In the spring drive a crank shaft and a geared driver turn about the same axis at different speeds. This fixed part keeps them apart and carries both. Heights are from the base plate's top.

The plate is 12.7 mm thick and has a 50 mm bore with four M6 threads on a 37 mm radius. The shaft runs inside in two ball bearings, 20 x 42 x 12 mm: one flush with the plate's underside, the other ending at 50 mm. The driver runs outside on a bush of 50 mm bore, from 10 to 50 mm. Its gear, 63 mm in radius, turns with its underside at 10 mm and needs support there. A dog on the shaft turns at 51 mm, so end below that.

The springs push the shaft sideways with up to 1,000 N at 109 mm. Oil bath, 90 °C at most. Make 300 a year.

Inner and outer running surfaces need a common axis, so the sleeve is one turned piece of C45.

Outside it is 49.94 mm, 0.06 mm less than the driver's bush. Inside, both bearings sit in 42 mm seats against the shoulders of a 37 mm bore; the wall round them is 4 mm. A 49.96 mm spigot centres the sleeve in the plate.

The flange is 92 mm across and 8 mm thick. The gear turns only 2 mm above it, so the four M6 screws are countersunk. A collar 58 mm across fills those 2 mm and carries the driver.

The shaft overhangs, so the upper bearing takes more than the springs' push: 1,000 x 115.7 / 50.7 = 2,280 N. That acts 34 mm above the collar: 78 Nm on a section modulus of 8,540 mm³ is 9 MPa. The top ends at 50 mm, 1 mm under the dog.

The part in FreeCAD (millimetres):

```python
"""Crank sleeve."""

import FreeCAD as App
import Part
from FreeCAD import Vector
from math import cos, radians, sin


def xy(r, angle):
    return r * cos(radians(angle)), r * sin(radians(angle))


def around(count, first=0):
    return [first + 360 / count * k for k in range(count)]


LIGHT_PRESS = 0.016
PLATE_T = 12.7
GEAR_Z0 = 10
SLEEVE_BOLTS = [xy(37, a) for a in around(4)]
DOG_Z = 50


def on(points, z):
    return [Vector(x, y, z) for x, y in points]


def turned(points):
    """Revolves a section of (r, z) about the z axis."""
    corners = [Vector(r, 0, z) for r, z in points]
    face = Part.Face(Part.makePolygon(corners + corners[:1]))
    return face.revolve(Vector(0, 0, 0), Vector(0, 0, 1), 360)


def sunk(shape, places, points):
    tool = turned(points)
    return shape.cut([tool.translated(place) for place in places])


def crank_sleeve_blank():
    seat = (42 - LIGHT_PRESS) / 2  # bearings 6004
    return turned([(seat, -PLATE_T), (24.98, -PLATE_T), (24.98, 0), (46, 0), (46, 8), (29, 8), (29, GEAR_Z0), (24.97, GEAR_Z0), (24.97, DOG_Z - 1), (24.4, DOG_Z),
                   (seat, DOG_Z), (seat, DOG_Z - 12), (18.5, DOG_Z - 12), (18.5, 12 - PLATE_T), (seat, 12 - PLATE_T)])


p = crank_sleeve_blank()
p = sunk(p, on(SLEEVE_BOLTS, 8), [(0, 0), (6.75, 0), (3.3, -3.45), (3.3, -8), (0, -8)])

result = p
Part.show(result)
```
